Inside the hollow foot of a welding robot, two cable bundles rise through a fixed tube into the turning turret. Below the tube they must be held still, so that the twist stays above.

Requirements, measured from the tube's axis and from the ceiling of the foot:
- The ceiling has two M5 threads, 66 mm forward and 14 mm to each side.
- The tube's round flange, 84 mm across, covers the ceiling round the axis.
- The bundles run vertically, 32 mm forward and 19 mm to each side, and are held 142 mm below the ceiling.
- Each is held by a bought clamp 36 mm wide, on two M4 screws 28 mm apart. The bundle lies 12 mm off the clamp's foot.
- The fitter closes the clamps from the rear, with one hand through a window.
- Allow 50 N of pull along each bundle.
- 60 pieces a year, with no special tooling.

One folded strip of 4 mm DC01 does this: a vertical plate for the clamps and a 30 mm flange under the ceiling. It is laser-cut, bent once and tapped.

The plate's rear face stands 44 mm forward. That puts the bundles at 32 mm, turns the clamps toward the fitter and clears the tube's flange by 2 mm. Two clamps side by side span 74 mm, so the plate is 80 mm wide there, and it narrows to 48 mm above.

The four M4 threads are cut straight into the sheet. Four millimetres gives over five turns, so nobody has to hold a nut behind the plate.

Both bundles together pull 100 N at 34 mm from the ceiling screws. Between and beside the two holes 37 x 4 mm of section is left, so that is 3,400 / 99 = 34 MPa, which is little for this steel.

CAD program (build123d, mm):

```python
"""Cable bracket. x points up and z forward. The origin lies on the plate's rear face, midway between the clamps: 44 forward of the tube's axis and 142 below the ceiling."""

import math
from collections import namedtuple
from build123d import *

Facing = namedtuple("Facing", "side box top bottom")
Pocket = namedtuple("Pocket", "side box radius top bottom")
Contour = namedtuple("Contour", "side box radius top bottom")
Groove = namedtuple("Groove", "side at d top")
Holes = namedtuple("Holes", "side points d top bottom kind sink", defaults=("through", 0))  # or blind, jigged (blind, by a twist drill), flat, seat (flat and fine-bored), reamed, tapped, tapped through, threaded (a bore)
Sheet = namedtuple("Sheet", "flat thickness bends", defaults=((),))  # bends: (side, line, angle), outermost first
CENTRE = (0, 0)
PITCH = {3: 0.5, 4: 0.7, 5: 0.8, 6: 1, 8: 1.25, 10: 1.5, 12: 1.75, 16: 2, 20: 1, 22: 1.5, 25: 1.5, 25.4: 25.4 / 32, 36: 1.5}
CLEAR = {3: 3.4, 4: 4.5, 5: 5.5, 6: 6.6, 8: 9, 10: 11, 12: 13, 16: 18}
DRILL_POINT, JIG_POINT = 140, 118
TAP_RUN_OUT = 2.5  # pitches drilled beyond a blind thread
GROOVE_WIDTH = 4
GROOVE_DEPTH = 2.4
BEND_K = 0.38


def polar(radius, angle, at=CENTRE):
    return (at[0] + radius * math.cos(math.radians(angle)), at[1] + radius * math.sin(math.radians(angle)))


def rectangle(a0, a1, b0, b1):
    return [(a0, b0), (a1, b0), (a1, b1), (a0, b1)]


def mirrored(upper):
    """An outline or a hole pattern from its upper half."""
    return [*upper, *[(a, -b, *radius) for a, b, *radius in reversed(upper)]]


def sleeve(bore, d, low, high):
    return [(bore, low), (d, low), (d, high), (bore, high)]


def allowance(thickness, angle=90):
    """Flat length of a bend whose inside radius is one thickness."""
    return math.radians(abs(angle)) * thickness * (1 + BEND_K)


def flanged(outside, height, thickness):
    """Bend line and blank edge of a square flange whose outer face lies at `outside`."""
    start = outside - 2 * thickness
    return start + allowance(thickness) / 2, start + allowance(thickness) + height - 2 * thickness


BASE_CEILING = 200
BRACKET_SCREWS = [(66, -14), (66, 14)]
CLAMP_PITCH = 28
BRACKET_X, BRACKET_GAUGE, BASE_CLAMP_Z, BASE_CLAMP_Y = 44, 4, 58, 19
CUT = Mode.SUBTRACT


def point(side, level, at=CENTRE):
    a, b = at[:2]
    return Vector({"X": (level, a, b), "Y": (a, level, b), "Z": (a, b, level)}[side[-1]])


def sign(side):
    return -1 if side[0] == "-" else 1


def spot(side, level, at=CENTRE, angle=0):
    """A place on a side: z looks out of it, and x lies at `angle` in the side's own two coordinates."""
    return Plane(point(side, level, at), x_dir=point(side, 0, polar(1, angle)), z_dir=point(side, sign(side))).location


def sketch(axis, level, corners, radius=0):
    """A polygon with rounded corners, across an axis. A radius shrinks where its sides are too short for it."""
    places = [point(axis, level, corner) for corner in corners]
    if not any(corner[2] if len(corner) > 2 else radius for corner in corners):
        return Face(Wire.make_polygon(places))
    ways = [((places[k - 1] - p).normalized(), (places[(k + 1) % len(places)] - p).normalized()) for k, p in enumerate(places)]
    halves = [math.radians(back.get_angle(on)) / 2 for back, on in ways]
    wanted = [(corner[2] if len(corner) > 2 else radius) / math.tan(half) for corner, half in zip(corners, halves)]
    turns = []
    for k, (p, (back, on), half) in enumerate(zip(places, ways, halves)):
        if not wanted[k]:
            turns.append([p])
            continue
        run = wanted[k] * min(1, *(0.98 * (places[j] - p).length / (wanted[j] + wanted[k]) for j in (k - 1, (k + 1) % len(places))))
        turns.append([p + back * run, p + (back + on).normalized() * run * (1 / math.cos(half) - math.tan(half)), p + on * run])
    edges = []
    for turn, following in zip(turns, turns[1:] + turns[:1]):
        edges += [Edge.make_three_point_arc(*turn)] if len(turn) > 1 else []
        edges.append(Edge.make_line(turn[-1], following[0]))
    return Face(Wire(edges))


def inset(corners, by, radius=0):
    """An anticlockwise outline moved inward all round."""
    places, moved = [complex(*corner[:2]) for corner in corners], []
    for k, (p, corner) in enumerate(zip(places, corners)):
        before, after = (1j * side / abs(side) for side in (p - places[k - 1], places[(k + 1) % len(places)] - p))
        q = p + by * (before + after) / (1 + (before * after.conjugate()).real)
        moved.append((q.real, q.imag, max((corner[2] if len(corner) > 2 else radius) - by, 2)))
    return moved


def tap_drill(d):
    return round(d - PITCH[d] + 0.01, 1)


def hole_profile(cut):
    """A hole from its mouth down, as a turned profile."""
    depth, cone = abs(cut.top - cut.bottom), 0.5 / math.tan(math.radians((JIG_POINT if cut.kind == "jigged" else DRILL_POINT) / 2))
    mouth = [(0, 0), (cut.sink, 0), (cut.d, (cut.d - cut.sink) / 2)] if cut.sink else [(0, 0), (cut.d, 0)]
    if cut.kind in ("tapped", "reamed"):
        drill, beyond = (tap_drill(cut.d), TAP_RUN_OUT * PITCH[cut.d]) if cut.kind == "tapped" else (cut.d - 0.2, 1)
        return [*mouth, (cut.d, -depth), (drill, -depth), (drill, -depth - beyond), (0, -depth - beyond - cone * drill)]
    return [*mouth, (cut.d, -depth), (0, -depth - (cone * cut.d if cut.kind in ("blind", "jigged") else 0))]


def cutters(cut):
    """What one machined feature takes away."""
    if isinstance(cut, (Facing, Pocket, Contour)):
        outline = sketch(cut.side, cut.top, rectangle(*cut.box), getattr(cut, "radius", 0))
        if isinstance(cut, Contour):
            outline = Face(sketch(cut.side, cut.top, inset(rectangle(*cut.box), -20)).outer_wire(), [outline.outer_wire()])
        return [Solid.extrude(outline, point(cut.side, cut.bottom - cut.top))]
    if isinstance(cut, Holes):
        profile = hole_profile(cut)
    elif isinstance(cut, Groove):
        profile = sleeve(cut.d - GROOVE_WIDTH, cut.d + GROOVE_WIDTH, -GROOVE_DEPTH, 0)
    else:
        depth = abs(cut.top - cut.bottom)
        profile = [(0, 0), *([(cut.d + 2 * cut.lead, 0)] if cut.lead else []), (cut.d, -cut.lead), (cut.d, -depth), (0, -depth)]
    hole = Solid.revolve(Rot(0, 0, 200) * sketch("Y", 0, [(d / 2, level) for d, level in profile]), 360, Axis.Z)
    return [spot(cut.side, cut.top, at) * hole for at in (cut.points if isinstance(cut, Holes) else [cut.at])]


def machine(cuts, tilt=0, swing=0):
    """Takes the machined features off the piece in hand. They may be given on the piece as turned about z by `tilt`, or about y by `swing`."""
    if cuts:
        add([solid for cut in cuts for solid in cutters(cut)], rotation=(0, -swing, -tilt), mode=CUT)


def blank(corners, radius=0, holes=(), windows=()):
    """A flat blank. Holes are (diameter, points), windows are (corners, radius)."""
    inner = [Wire.make_circle(d / 2, Plane((*at, 0))) for d, points in holes for at in points]
    return Face(sketch("Z", 0, corners, radius).outer_wire(), inner + [sketch("Z", 0, *window).outer_wire() for window in windows])


def fold(sheet):
    """Adds a blank, bent at a radius of one thickness."""
    whole, t, bent, far = sheet.flat(), sheet.thickness, [], 3000
    level, raised = [], []
    for wire in whole.inner_wires():
        on_flange = any((wire.start_point() - point(side, line)).dot(point(side, sign(side))) > 0 for side, line, _ in sheet.bends)
        (raised if on_flange else level).append(wire)
    flat = Face(whole.outer_wire(), raised)
    for side, line, angle in sheet.bends:
        frame = Plane(point(side, line), x_dir=point(side, sign(side)), z_dir=(0, 0, 1))
        half = allowance(t, angle) / 2
        zone, leg, flat = ((flat & frame * sketch("Z", 0, rectangle(a, b, -far, far))).face() for a, b in ((-half, half), (half, far), (-far, -half)))
        hinge = Axis(frame.from_local_coords((-half, 0, 2 * t if angle > 0 else -t)), frame.y_dir * (-1 if angle > 0 else 1))
        beyond = [solid for way, solid in bent if way == side] + [Solid.extrude(leg, (0, 0, t))]
        bent = [pair for pair in bent if pair[0] != side] + [(side, solid.translate(frame.x_dir * -2 * half).rotate(hinge, abs(angle))) for solid in beyond]
        span = frame.to_local_coords(zone).bounding_box()
        bent.append((side, Solid.revolve(frame * sketch("X", -half, rectangle(span.min.Y, span.max.Y, 0, t)), abs(angle), hinge)))
    add([Solid.extrude(Face(flat.outer_wire(), level), (0, 0, t)), *[solid for _, solid in bent]], clean=False)


BRACKET_BEND, BRACKET_EDGE = flanged(BASE_CEILING - BASE_CLAMP_Z, 30, BRACKET_GAUGE)
BRACKET_SHEET = Sheet(lambda: blank(mirrored([(-10, -40), (14, -40), (40, -24), (BRACKET_EDGE, -24)]), 3,
                                    [(CLEAR[5], [(BRACKET_EDGE - 30 + x - BRACKET_X, y) for x, y in BRACKET_SCREWS])]), BRACKET_GAUGE, [("+X", BRACKET_BEND, 90)])
BRACKET_CUTS = [Holes("-Z", mirrored([(0, BASE_CLAMP_Y + way * CLAMP_PITCH / 2) for way in (-1, 1)]), 4, 0, BRACKET_GAUGE, "tapped through")]
sheet = BRACKET_SHEET
cuts = BRACKET_CUTS

with BuildPart() as piece:
    fold(sheet)
    machine(cuts)

result = piece.part
```
